- One sheet of a servo motor's stator core; 104 of these make up the core's middle.
- Outside: shrunk into a 46 H7 aluminium bore, warmed to 180 °C for assembly.
- Inside: a rotor 24.2 mm across with six poles, turning at up to 4500 rpm.
- Carries nine coils, one to a tooth. A 1.1 mm winding needle passes between the teeth, after paper that takes 0.25 mm on each side is in place.
- Whole core 43.75 mm long, 97.6% of it steel. Peak flux is 0.265 mWb in each tooth, and 0.153 mWb in the ring behind.
- Low loss matters: the motor has no fan.
- 312,000 a year.

The flux alternates at 4500 / 60 × 3 = 225 Hz, so the core needs thin insulated sheets. I take 0.35 mm M270-35A, stamped, which is the only sensible way to make 312,000.

Teeth are 4 mm wide: 0.265 mWb over 4 × 42.7 mm of steel is 1.55 T. At 3 mm it would be 2.07 T, well into saturation. The ring outside the slots is 2.65 mm. Neighbouring teeth peak a third of a cycle apart, so its peak flux is 1/√3 of a tooth's, and it runs at 1.35 T.

Slot mouths are 2.2 mm. Paper takes 0.5 mm of that and leaves 1.7 mm for the 1.1 mm needle. The bore is 25 mm, for an air gap of 0.4 mm. The outside is 46.1 mm, 0.1 mm tight in the housing, which opens by 0.17 mm when warmed. Slot corners are rounded 0.5 mm, so the paper lies into them.

The model, in CadQuery:

```python
"""Lamination."""

from math import cos, radians, sin, sqrt, tan
import cadquery as cq

BORE_D = 46
TEETH = 9
SHEET_T = 0.35
STATOR_D = BORE_D + 0.1  # shrink fit in the H7 bore; it stays tight up to 150 °C, where sensors on the winding stop the motor
STATOR_BORE_D = 25
TOOTH_W, TOOTH_TIP, SLOT_FLOOR_R = 4, 13.5, 20.4
SLOT_MOUTH, SLOT_R, LIP_R = 2.2, 0.5, 0.3


def slope(angle):
    return tan(radians(angle))


HALF_PITCH = 180 / TEETH


def beside_slot(along, off):
    """A point given along and off the middle of a tooth, as seen from the next slot, which lies on +x."""
    c, s = cos(radians(HALF_PITCH)), sin(radians(HALF_PITCH))
    return along * c + off * s, off * c - along * s


def tip_corner(tip, half_gap):
    """Where a line across the tooth at tip meets a line that runs half_gap beside the slot's middle."""
    return beside_slot(tip, tip * slope(HALF_PITCH) - half_gap / cos(radians(HALF_PITCH)))


def mirrored(side):
    """One side of a slot's outline, and then the other."""
    return side + [(x, -y) for x, y in side[::-1] if y]


def slot_corners(start):
    """A slot's outline, from one side of its mouth at start round to the other."""
    flank, mouth = TOOTH_W / 2, SLOT_MOUTH / 2
    return mirrored([(start, -mouth), tip_corner(TOOTH_TIP, mouth), beside_slot(TOOTH_TIP, flank), beside_slot(sqrt(SLOT_FLOOR_R**2 - flank**2), flank), (SLOT_FLOOR_R, 0)])


def slot_cutter():
    inside, mouth = STATOR_BORE_D / 2 - 1, SLOT_MOUTH / 2
    return (
        cq.Workplane("XY")
        .polyline(slot_corners(inside))
        .close()
        .extrude(SHEET_T)
        .edges("|Z")
        .filter(lambda e: e.Center().x > inside + 1 and abs(abs(e.Center().y) - mouth) < 0.01)
        .fillet(LIP_R)
        .edges("|Z")
        .filter(lambda e: abs(e.Center().y) > SLOT_MOUTH or e.Center().x > SLOT_FLOOR_R - 1)
        .fillet(SLOT_R)
    )


slot = slot_cutter().val()
slots = cq.Workplane("XY").polarArray(0, HALF_PITCH, 360, TEETH).eachpoint(lambda loc: slot.moved(loc))

sheet = cq.Workplane("XY").circle(STATOR_D / 2).circle(STATOR_BORE_D / 2).extrude(SHEET_T).cut(slots)

result = sheet
```
